Wanted: the minute hand of a bedside alarm clock, brass in colour and easy to tell from an hour hand that is 27.5 mm long.

It sits on a plastic tube of 2.25 mm diameter. The last 0.4 mm of the tube tapers by 0.08 mm on the radius. Heights are from the tube's end, which is level with the hand's face:

- the hour hand's face lies 1.8 mm below, and its hub is 8.2 mm across;
- the socket of the second hand, 2.8 mm across, turns 0.3 mm above;
- a wall surrounds the hands 41 mm from the axis.

The hand must not slip under its own weight or touch its neighbours. It is pushed on from the front with no more than 4 N, and repairers must be able to pull it off. The price allows no separate bush. Quantity: 50,000 a year.

Staying square matters most. In 0.3 mm sheet, a plain hole with 0.02 mm play would let the hand lean 3.8°, or 1.8 mm at the hour hand's tip, where only 1.5 mm is free. So the hole is 2.21 mm and seats on the tube's taper, level with its end.

Grip comes from the same sheet: three fingers, 0.9 mm wide, are bent back by 80°, with their tips 0.05 mm under the tube's diameter. They should press on with about 3 N, to be tested. They reach 1.24 mm behind the face and clear the hour hand by about 0.55 mm.

The blade is 36.5 mm long, about 3.1 mm wide at its widest and 1.1 mm at the tip. It weighs about 0.07 g, so it loads the grip with little more than 0.01 N·mm.

Stamped 5052-H32 aluminium suits the bends, and anodising gives the brass colour. The hub is 6.5 mm across, which leaves a ring of about 0.7 mm outside the slits.

The model, in OpenSCAD:

```openscad
// Minute hand.

$fn = 96;

HAND_T = 0.3;
BLADE_AT = 16;  // where hour and minute hand are widest
BLADE_R = 30;
HUB_BLEND = 0.3;
MINUTE_L = 36.5;
MINUTE_HUB = 6.5;
MINUTE_WIDTHS = [1.9, 3.2, 1.1];
FINGERS = 3;
FINGER_W = 0.9;
FINGER_SLIT = 0.3;
FINGER_FLAT = 0.6;  // before the bend
FINGER_ANGLE = 80;  // the bend
FINGER_L = 0.7;  // after the bend
K_FACTOR = 0.38;  // of a bend whose radius is one thickness
GRIP = 0.05;  // on the diameter: the fingers' tips are so much under the seat
LEAD_IN = 0.08;  // taper on the tube's end: on the radius
LEAD_L = 0.4;  // and its length
MINUTE_SEAT = 2.25;
FINGER_ARC = FINGER_ANGLE * PI / 180 * (1 + K_FACTOR) * HAND_T;
HOLE_UNDER = 2 * LEAD_IN * (1 - HAND_T / LEAD_L);  // a hand's hole is so much under the seat, as the taper is at its back

ARC_STEPS = 24;
eps = 0.01;

// The corners of a symmetric polygon, from those of its right side.
function mirrored(side) =
    concat(side, [for (i = [len(side) - 1 : -1 : 0]) [-side[i].x, side[i].y]]);

// The arc that rounds corner b between a and c, counterclockwise.
function rounded(a, b, c, r) =
    let (
        u = (a - b) / norm(a - b),
        v = (c - b) / norm(c - b),
        half = acos(u * v) / 2,
        centre = b + (u + v) / norm(u + v) * r / sin(half),
        first = b + u * r / tan(half) - centre,
        start = atan2(first.y, first.x)
    )
    [for (i = [0 : ARC_STEPS])
        let (a = start + (180 - 2 * half) * i / ARC_STEPS)
        centre + r * [cos(a), sin(a)]];

// How far from the axis a collar's fingers begin to bend.
function finger_bend(seat) =
    (seat - GRIP) / 2 + 2 * HAND_T * sin(FINGER_ANGLE) + FINGER_L * cos(FINGER_ANGLE);

// A point of the finger's profile: so far round the bend, and straight on beyond it.
function bent(radius, angle, beyond = 0) = [
    -radius * sin(angle) - beyond * cos(angle),
    -2 * HAND_T + radius * cos(angle) - beyond * sin(angle)
];

// The outline of a strip along +x.
module strip(start, end, width) {
    translate([start, -width / 2])
        square([end - start, width]);
}

// A piece that lies along +x, repeated for each finger.
module around() {
    for (i = [0 : FINGERS - 1])
        rotate(90 + i * 360 / FINGERS)
            children();
}

// The outline of a hand's hole and slits, with the fingers still flat.
module collar_hole(seat) {
    root = finger_bend(seat) + FINGER_FLAT;
    finger_tip = root - (FINGER_FLAT + FINGER_ARC + FINGER_L);
    fillet = 0.45 * FINGER_SLIT;

    offset(r = -fillet) offset(delta = fillet)
        offset(r = fillet) offset(delta = -fillet)
            difference() {
                union() {
                    circle(d = seat - HOLE_UNDER);
                    around() strip(0, root, FINGER_W + 2 * FINGER_SLIT);
                }
                around() strip(finger_tip, root + eps, FINGER_W);
            }
}

length = MINUTE_L;
widths = MINUTE_WIDTHS;
hub = MINUTE_HUB;
seat = MINUTE_SEAT;

root = widths[0];
widest = widths[1];
tip = widths[2];
side = [[root / 2, 0], [widest / 2, BLADE_AT], [tip / 2, length]];

// from where it begins to bend, toward -x
module finger() {
    rotate([90, 0, 0])
        linear_extrude(FINGER_W, center = true)
            polygon(concat(
                [[eps, 0]],
                [for (i = [0 : ARC_STEPS]) bent(2 * HAND_T, FINGER_ANGLE * i / ARC_STEPS)],
                [bent(2 * HAND_T, FINGER_ANGLE, FINGER_L), bent(HAND_T, FINGER_ANGLE, FINGER_L)],
                [for (i = [ARC_STEPS : -1 : 0]) bent(HAND_T, FINGER_ANGLE * i / ARC_STEPS)],
                [[eps, -HAND_T]]
            ));
}

module blade() {
    polygon(mirrored(concat(
        [side[0]],
        rounded(side[0], side[1], side[2], BLADE_R),
        rounded(side[1], side[2], [-tip / 2, length], 0.45 * tip)
    )));
}

module blank() {
    offset(r = -HUB_BLEND) offset(delta = HUB_BLEND) {
        blade();
        circle(d = hub);
    }
}

union() {
    translate([0, 0, -HAND_T])
        linear_extrude(HAND_T)
            difference() {
                blank();
                collar_hole(seat);
                // clears the flat fingers up to the bend, as wide as the middle of the slits
                around() strip(0, finger_bend(seat), FINGER_W + FINGER_SLIT);
            }
    around() translate([finger_bend(seat), 0, 0]) finger();
}
```
